Datum: the middle of a shin plate's inner face, measured along the unfolded sheet.

- Job: firm layer between the plate of an exoskeleton's shin cuff and the soft foam against the wearer, so that he feels no screw.
- Plate: 68 wide, 134 high, 2 thick; folded 25° toward the shin at 14 either side of the middle, inner radius 3.
- Nuts and screw ends, up to 4 high: 26 to one side at heights −33, 0 and 33, and 26 to the other at height 0.
- On that other side, at heights −33 and 33, webbing ties 22 wide run in from the edge to 17 from the middle, with screw heads 4.7 high at 26.
- The foam over it is 5 thick and unbroken.
- Push of the shin: up to 500 N.
- Sweat; 4 a year.

The layer must be thicker than the tallest fixing, 4.7 mm, and must not squash down to it. Solid nitrile rubber, 5 mm thick, does both; foam of that height would let the heads through.

It is cut flat and glued into the plate, where it bends with the facets. Because it lies inside the folds, spots on the facets come 1.7 mm nearer the middle in its flat, so the holes for the fixings at 26 mm are cut at 24.3 mm. They are 10 mm across, which clears an M4 nut's corners. Two notches, 24 mm wide, run in from the edge to 9 mm from the middle and clear the ties and their heads.

At 72 × 142 mm the sheet overhangs the folded plate by nearly 4 mm at the sides and 4 mm at the ends, so the metal edge cannot reach the leg. Corners are R19.

CAD program (CadQuery, mm):

```python
"""Shin underlay."""

import math
import cadquery as cq

STRAP_Z = 33
LINK_W = 22
SHIN_W = 68
SHIN_H = 134
SHIN_T = 2
SHIN_FOLD = 14
SHIN_ANGLE = 25
SHIN_R = 3
SHIN_HOLES = 26
SHIN_UNDERLAY = 5
SHIN_PAD = 5
SHIN_PAD_R = 6


def k_factor(radius, t):
    return 0.38 if radius <= t else 0.43 if radius <= 3 * t else 0.5


def allowance(angle, radius, t):
    return math.radians(abs(angle)) * (radius + k_factor(radius, t) * t)


tangent, radius = math.tan(math.radians(SHIN_ANGLE / 2)), SHIN_PAD_R + SHIN_PAD
outer = radius + SHIN_UNDERLAY
plate, zone = allowance(SHIN_ANGLE, SHIN_R, SHIN_T), allowance(SHIN_ANGLE, radius, SHIN_UNDERLAY)
setback = (outer - SHIN_R) * tangent
less = plate + 2 * setback - zone  # how much nearer the middle a spot of the plate's facets lies in the flat
start = SHIN_FOLD - plate / 2 - setback  # where the bend begins
flap = SHIN_W / 2 + 2 - start - zone


def bend_point(r, angle):
    """A point (x, z) of the bend, so far from its axis and so many degrees round it."""
    a = math.radians(angle)
    return start + r * math.sin(a), outer - r * math.cos(a)


# One folded half, with the flap's corners rounded
half = (
    cq.Workplane("XZ")
    .lineTo(start, 0)
    .threePointArc(bend_point(outer, SHIN_ANGLE / 2), bend_point(outer, SHIN_ANGLE))
    .polarLine(flap, SHIN_ANGLE)
    .polarLine(SHIN_UNDERLAY, SHIN_ANGLE + 90)
    .polarLine(flap, SHIN_ANGLE + 180)
    .threePointArc(bend_point(radius, SHIN_ANGLE / 2), (start, SHIN_UNDERLAY))
    .lineTo(0, SHIN_UNDERLAY)
    .close()
    .extrude(SHIN_H / 2 + 4, both=True)
    .faces(">X")
    .edges("not |Y")
    .fillet(19)
)

# Pierced for the nuts, square to the flap
x, z = bend_point(outer, SHIN_ANGLE)
a = math.radians(SHIN_ANGLE)
flap_plane = cq.Plane(
    origin=(x, 0, z),
    xDir=(math.cos(a), 0, math.sin(a)),
    normal=(-math.sin(a), 0, math.cos(a)),
)
nuts = (
    cq.Workplane(flap_plane)
    .pushPoints([(SHIN_HOLES - less - start - zone, y) for y in (-STRAP_Z, 0, STRAP_Z)])
    .circle(10 / 2)
    .extrude(SHIN_UNDERLAY)
)
half = half.cut(nuts)

# Notched for the links on one side
notch_end = 5 - SHIN_FOLD
notches = (
    cq.Workplane("XY")
    .pushPoints([((notch_end - 50) / 2, y) for y in (-STRAP_Z, STRAP_Z)])
    .box(notch_end + 50, LINK_W + 2, 40)
    .edges("|Z")
    .fillet(1)
)

result = half.mirror("YZ", union=True).cut(notches)
```
